A powered elbow has to carry a forearm cuff, and this part joins the two. Take the elbow axis as origin, x along the forearm and z outward from the drive's hub face. The drive's carrier plate has its underside at z = 22, with M5 threads at x = 56 and 94, y = ±7; a collar below it ends in a flat at x = 46.45. The drive's flange fills a 50 mm radius up to z = 8. The cuff is held by M4 screws at x = 123 and 187, y = ±8, against a face at z = −4. The worst load is 196 N along y at x = 155, z = −56. It is worn indoors against sweat, and 20 are made a year.

The two mating faces lie 26 mm apart in height, so the bar is cranked. Its upper run, 10 mm thick, lies under the carrier plate at z = 12 to 22 and clears the drive's flange by 4 mm. Its lower run, 8 mm thick, lies at z = −4 to 4 and is tapped M4 for the cuff.

The end face at x = 46.5 meets the collar's flat with 0.05 mm of play. That sets the bar square before its screws are tightened.

Twist governs the section. The load acts 56 mm off the lower run's middle, so 196 × 0.056 = 11 N m; on 8 × 26 mm that gives about 24 MPa. Bending where the crank ends is about 9 MPa.

I mill the crank's profile from a 7075-T6 block, so there is no bend to crack or spring back, and drill the holes in a jig. The inner corners have 7 mm radii.

The model, in CadQuery:

```python
"""Forearm bar."""

import cadquery as cq

ARM_PLATE_Z = 16
COLLAR_FLAT = 46.5
DRIVE_IN = 6
FOREARM_SCREW_X, FOREARM_SCREWS, FOREARM_W, FOREARM_T, FOREARM_Z = 75, (38, 14), 26, 8, -4
FOOT_PITCH = 16
CUFFS = dict(Forearm=dict(x=155, foot=78))
ARM_POD = [(19, 63, 63, 108, 42), (40, 67, 66, 110, 42), (57, 59, 60, 106, 36), (67, 47, 53, 92, 28), (75, 33, 43, 69, 26), (79, 20, 34, 51, 26)]
CLEAR = {2.5: 2.9, 3: 3.4, 4: 4.5, 5: 5.5, 6: 6.6, 10: 10.5}

cuff, top = CUFFS["Forearm"], ARM_PLATE_Z + DRIVE_IN
start, knee, end = COLLAR_FLAT, ARM_POD[0][3] - 4, cuff["x"] + cuff["foot"] / 2

bar = (
    cq.Workplane("XZ")
    .polyline([(start, top), (start, top - 10), (knee - 1, top - 10), (knee + 11, FOREARM_Z), (end, FOREARM_Z), (end, FOREARM_Z + FOREARM_T),
               (knee + 15, FOREARM_Z + FOREARM_T), (knee + 3, top)])
    .close()
    .extrude(FOREARM_W / 2, both=True)
    .edges("|Y")
    .filter(lambda e: start + 1 < e.Center().x < end - 1)
    .fillet(7)
)
bar = (
    bar.faces(">Z")
    .workplane(origin=(FOREARM_SCREW_X, 0, top))
    .rarray(*FOREARM_SCREWS, 2, 2)
    .hole(CLEAR[5])
)
bar = (
    bar.faces("<Z")
    .workplane(origin=(cuff["x"], 0, FOREARM_Z))
    .rarray(cuff["foot"] - 14, FOOT_PITCH, 2, 2)
    .hole(4)
)

result = bar
```
